Each leg of this quadcopter is a pair of equal plates, 15 mm apart, one on either side of an arm. Students break them, so a plate must come off sideways while the motor stays on. With eight per aircraft, that makes 4,000 a year before spares.

Coordinates are u, outward from the rotor's axis, and z, up from the floor, in mm.
- A tab on the arm's flank enters the plate: u -22.5 to 11, z 61.5 to 66.5.
- Motor screw heads hang to z 59.8 and reach into the plate's plane between u -7.8 and 7.8.
- The motor's turning bell, radius 13.5, begins at z 71.1.
- M3 screws join the pair at (-2, 5), where the foot is, (9, 52) and (-25.5, 72).

A hard landing puts 9 N upward on each plate.

This is a flat part that gets broken and replaced, so it should be cheap: 3 mm phenolic laminate, routed.

The top is a notch between two horns. A slot of 33.8 x 5.3 mm cuts into both horns and takes the ends of the tab with 0.3 mm play, so the plate slides on from the side. Round reliefs of 1.2 mm radius clear the slot's corners, which a cutter can't leave square. The landing load bears on the ledges under the tab at less than 2 MPa.

The notch runs from u -20 to 8 and down to z 54.5, clear of the motor screws. The outer horn stops at z 70.5, 0.6 mm under the turning bell. The inner horn lies outside the bell and rises to 76, round its screw.

Below, a tapered window leaves two struts that meet at a foot of 5 mm radius.

The part in FreeCAD (millimetres):

```python
"""Leg plate, drawn lying flat: x is u, y is the height above the floor, and the thickness runs along the program's z."""

import math
import FreeCAD as App
import Part
from FreeCAD import Vector

M3_CLEAR = 3.2
DECK_Z = 58.5
DECK_T = 3
DECK_TOP = DECK_Z + DECK_T
ARM_T = 5
TAB_U = (-22.5, 11)
TAB_PLAY = 0.3
RELIEF_R = 1.2
ROUTER_R = 1.5
ARM_TOP = DECK_TOP + ARM_T
LEG_T = 3
LEG_TIP_R = 5
FOOT_AT, BRACE_AT, BRIDGE_AT = (-2, LEG_TIP_R), (9, 52), (-25.5, 72)
LEG_OUTER, LEG_INNER, LEG_KNEE, LEG_WAIST, LEG_ELBOW_Z = 14.3, -31, (13.5, 37), (-16, 38), 51
OUTER_HORN_Z, INNER_HORN_Z, NOTCH_U, NOTCH_Z = 70.5, 76, (-20, 8), 54.5
LEG_WINDOW = [(-13, 48, 2), (7.5, 48, 2), (7.5, 39.5, 6), (-2.2, 10, 2.3)]


def polar(r, angle):
    return Vector(r * math.cos(math.radians(angle)), r * math.sin(math.radians(angle)), 0)


def outline(points, through=None):
    """A polygon of (x, y) or (x, y, corner radius); its closing side is an arc if it has a point to go through."""
    corners = []
    for i, p in enumerate(points):
        corner = Vector(p[0], p[1], 0)
        if len(p) == 2:
            corners.append((corner,))
            continue
        before, after = points[i - 1], points[(i + 1) % len(points)]
        a = (Vector(before[0], before[1], 0) - corner).normalize()
        b = (Vector(after[0], after[1], 0) - corner).normalize()
        half = a.getAngle(b) / 2
        setback = p[2] / math.tan(half)
        middle = corner + (a + b).normalize() * (p[2] / math.sin(half) - p[2])
        corners.append((corner + a * setback, middle, corner + b * setback))
    edges = []
    for i, c in enumerate(corners):
        start = corners[i - 1][-1]
        if i == 0 and through is not None:
            edges.append(Part.Arc(start, through, c[0]).toShape())
        else:
            edges.append(Part.LineSegment(start, c[0]).toShape())
        if len(c) == 3:
            edges.append(Part.Arc(*c).toShape())
    return Part.Face(Part.Wire(edges))


def heading(a, b):
    """Direction of a band that runs from circle a to circle b, each (x, y, signed radius)."""
    dx, dy = b[0] - a[0], b[1] - a[1]
    return math.degrees(math.atan2(dy, dx) - math.asin((b[2] - a[2]) / math.hypot(dx, dy)))


def touch(circle, angle):
    """Where a band of that direction touches the circle."""
    return Vector(circle[0], circle[1], 0) + polar(circle[2], angle - 90)


def relief(u, v, du, dv):
    """Centre of the dog-bone that clears an inside corner; du and dv point into the open."""
    return u + du * RELIEF_R * 0.65, v + dv * RELIEF_R * 0.65


tip = (*FOOT_AT, LEG_TIP_R)
left, right = touch(tip, heading((*LEG_WAIST, 0), tip)), touch(tip, heading(tip, (*LEG_KNEE, 0)))
slot_u, slot_z = (TAB_U[0] - TAB_PLAY / 2, TAB_U[1] + TAB_PLAY / 2), (DECK_TOP, ARM_TOP + TAB_PLAY)

plate = outline([
    (right.x, right.y), (*LEG_KNEE, 10), (LEG_OUTER, OUTER_HORN_Z, 2.5), (NOTCH_U[1], OUTER_HORN_Z, 1), (NOTCH_U[1], NOTCH_Z, ROUTER_R),
    (NOTCH_U[0], NOTCH_Z, ROUTER_R), (NOTCH_U[0], INNER_HORN_Z, 2), (LEG_INNER, INNER_HORN_Z, 2), (LEG_INNER, LEG_ELBOW_Z, 5),
    (*LEG_WAIST, 5), (left.x, left.y)],
    through=Vector(FOOT_AT[0], FOOT_AT[1] - LEG_TIP_R, 0)).extrude(Vector(0, 0, LEG_T))

plate = plate.cut(outline(LEG_WINDOW).extrude(Vector(0, 0, LEG_T)))

slot = Part.makeBox(slot_u[1] - slot_u[0], slot_z[1] - slot_z[0], LEG_T, Vector(slot_u[0], slot_z[0], 0))
reliefs = [Part.makeCylinder(RELIEF_R, LEG_T, Vector(*relief(u, z, du, dz), 0))
           for u, du in zip(slot_u, (1, -1)) for z, dz in zip(slot_z, (1, -1))]
plate = plate.cut(slot.multiFuse(reliefs))

for x, y in (FOOT_AT, BRACE_AT, BRIDGE_AT):
    plate = plate.cut(Part.makeCylinder(M3_CLEAR / 2, LEG_T, Vector(x, y, 0)))

result = plate.removeSplitter()
Part.show(result)
```
